This part joins the tops of a robot's four posts and carries its cap, face and two cameras; 2,000 a year, indoors. From the robot's axis at post-top height (front −y, mm), posts take M5 at (±161, −44) and (±161, 72), cap pillars M4 at (±176, −72) and (±176, 42), 125 N on any one, and door tracks M4 at (±152, 112). The face fixes at y −165 with 3.5 mm screws at x ±88, 13.7 and 33.7 up, the upper camera there with M3 at x ±22.5, 17.7 up, by screws that also hold the lower camera's bracket behind, and the front and rear shells at x ±208.1 with M4 at y −10 and +10, 107.3 down. A bin 290 wide passes below, up to 47 high; leads cross 56 up, and others rise through lined slots 42 × 22 at (±176, 10).

The bin stands higher than the posts, so a flat plate cannot join them. One DC01 sheet of 2.28 mm is bent to a hat instead: a wing on each pair of posts, and a bridge whose underside is 49.7 mm up and whose legs are 298 mm apart inside. It clears the bin and stays below the leads.

A tongue, 196 mm wide, runs forward from the bridge and folds down at y −165 for face and camera, so both share one surface. Two tabs fold down to the shells, with 5.4 mm holes for pressed-in nuts. Flat fingers reach back to the door tracks.

The front cap pillars stand 18 mm ahead of the posts' faces. There 125 N × 18 mm on a 36 mm wide wing gives 72 MPa, which the sheet bears. It is laser cut, bent and zinc plated.

The model, in CadQuery:

```python
"""Top plate. A wing on each pair of posts, and a bridge over the bin whose front flange carries the cameras and the face."""

import math
import cadquery as cq

SHELL_SCREW_Y, SHELL_SCREW_Z, SHELL_PAD_X = 10, (470, 725), 208.1
DOOR_LIP_Y = 121
CAP_POSTS = [(176, -72, 85), (176, 42, 50)]  # x, y, length of the spacer
LENS_Z = 850
FACE_BOSS_X, FACE_BOSS_Z, CAMERA_Y = 88, (846, 866), -165
FOIL = 1.21
THIN = 1.9
SHEET = 2.28
STOUT = 3.04
HEAVY = 3.42
BEND_R = {FOIL: 1.3, THIN: 2, SHEET: 2.5, STOUT: 3.5, HEAVY: 4}
CLEAR, CLINCH_HOLE = {3: 3.4, 4: 4.5, 5: 5.5, 6: 6.6}, {3: 4.2, 4: 5.4, 5: 6.4, 6: 8.7}
SMALL_HOLE = (42, 22)
POST_X, POST_Y, POST_W, POST_L = 161, (-44, 72), 20, 530
RISER_TOP = 300
POST_Z = RISER_TOP + SHEET
TOP_Z = POST_Z + POST_L + SHEET
TAB_HALF = 18
RISE_AT = (176, 10)  # where the harness passes the top plate
BRIDGE_Z, BRIDGE_HALF, BRIDGE_Y, FACE_FLANGE_Z = 882, 149, (-84, -10), 840
CAMERA_HOLES = 45
RAIL_Y = POST_Y[1] + POST_W / 2
DOOR_TRACK_AT = (152, 112)
DOOR_TRACK_W = 8


def both(points):
    """The points, and their mirror images across x = 0."""
    return [(side * p[0], *p[1:]) for p in points for side in (1, -1)]


def holes(points, d, plane, reach):
    """Cutters for holes through the sheet that lies at the workplane `plane`."""
    return plane.pushPoints(points).circle(d / 2).extrude(reach, both=True)


def bent(points, t):
    """The section of a bent sheet: the points run along one face, and the metal lies to their left."""
    face = [cq.Vector(*p) for p in points]
    ways = [(b - a).normalized() for a, b in zip(face, face[1:])]
    lefts = [cq.Vector(-w.y, w.x) for w in (ways[0], *ways, ways[-1])]
    back = [p + (a + b) * (t / (1 + a.dot(b))) for p, a, b in zip(face, lefts, lefts[1:])]
    section = cq.Sketch().polygon(face + back[::-1] + face[:1])
    for k in range(1, len(face) - 1):
        outer, inner = (face[k], back[k]) if ways[k - 1].cross(ways[k]).z > 0 else (back[k], face[k])
        for corner, r in ((outer, BEND_R[t] + t), (inner, BEND_R[t])):
            section = section.vertices(cq.selectors.NearestToPointSelector(corner.toTuple())).fillet(r).reset()
    return section


def side_plane(x):
    """A workplane at x whose coordinates are y and z."""
    return cq.Workplane("YZ", origin=(x, 0, 0))


def front_plane(y):
    """A workplane at y whose coordinates are x and z; it looks to -y."""
    return cq.Workplane("XZ", origin=(0, y, 0))


CAP_SEATS = both([(x, y) for x, y, _ in CAP_POSTS])
POSTS = both([(POST_X, y) for y in POST_Y])


def flange(root, fold, drop, span, along_x=False):
    """A flange of a frame plate: flat from root to the outer face at fold, then down to drop."""
    points = [(fold, drop), (fold, SHEET), (root, SHEET)]
    section = bent(points if fold > 0 else points[::-1], SHEET)
    length = span[1] - span[0]
    if along_x:
        return side_plane(span[0]).placeSketch(section).extrude(length)
    return front_plane(span[0]).placeSketch(section).extrude(-length)


def shell_tabs(root, plate_z, screw_z):
    """The two tabs that the shells are screwed to."""
    drop = screw_z - plate_z
    right, left = [flange(side * root, side * SHELL_PAD_X, drop - 9, (-TAB_HALF, TAB_HALF)) for side in (1, -1)]
    return right.union(left).cut(holes(both([(SHELL_SCREW_Y, drop)]), CLINCH_HOLE[4], side_plane(0), 250))


DOOR_TRACK_IN = DOOR_TRACK_AT[0] - DOOR_TRACK_W / 2
DOOR_TRACK_TAB = (DOOR_TRACK_AT[1] - 8, DOOR_LIP_Y - 2)

z, half, root, (front, rear) = TOP_Z - SHEET, BRIDGE_HALF, POST_X - 5.5, BRIDGE_Y
rise, tongue = BRIDGE_Z - z, FACE_BOSS_X + 10
start, (y0, y1) = RAIL_Y + 3, DOOR_TRACK_TAB

plate = (
    cq.Workplane("XY")
    .circle(199)
    .extrude(SHEET)
    .intersect(cq.Workplane("XY").center(0, (front + start) / 2).rect(2 * 196, start - front).extrude(SHEET))
    .cut(cq.Workplane("XY").rect(2 * root, 400).extrude(SHEET))
)
finger = (  # holds a door track's upper end
    cq.Workplane("XY")
    .polyline([(root, start), (root + 20, start), (root + 3, y1), (DOOR_TRACK_IN - 0.5, y1), (DOOR_TRACK_IN - 0.5, y0)])
    .close()
    .extrude(SHEET)
)
plate = plate.union(finger).union(finger.mirror("YZ"))
plate = plate.cut(cq.Workplane("XY").pushPoints(both([RISE_AT])).slot2D(*SMALL_HOLE, 90).extrude(SHEET))  # for the harness

section = bent([(-root - 1, 0), (-half, 0), (-half, rise), (half, rise), (half, 0), (root + 1, 0)], SHEET)
plate = plate.union(front_plane(front).placeSketch(section).extrude(front - rear))
plate = plate.union(
    flange(front + 2, CAMERA_Y, FACE_FLANGE_Z - BRIDGE_Z, (-tongue, tongue), along_x=True).translate((0, 0, rise))
)
plate = plate.union(shell_tabs(192, z, SHELL_SCREW_Z[1]))

plate = plate.cut(holes(POSTS, CLEAR[5], cq.Workplane("XY"), 5))
plate = plate.cut(holes(CAP_SEATS + both([DOOR_TRACK_AT]), CLEAR[4], cq.Workplane("XY"), 5))
plate = plate.cut(holes(both([(FACE_BOSS_X, h - z) for h in FACE_BOSS_Z]), 4.1, front_plane(CAMERA_Y), 4))
plate = plate.cut(holes(both([(CAMERA_HOLES / 2, LENS_Z - z)]), CLEAR[3], front_plane(CAMERA_Y), 4))

result = plate
```
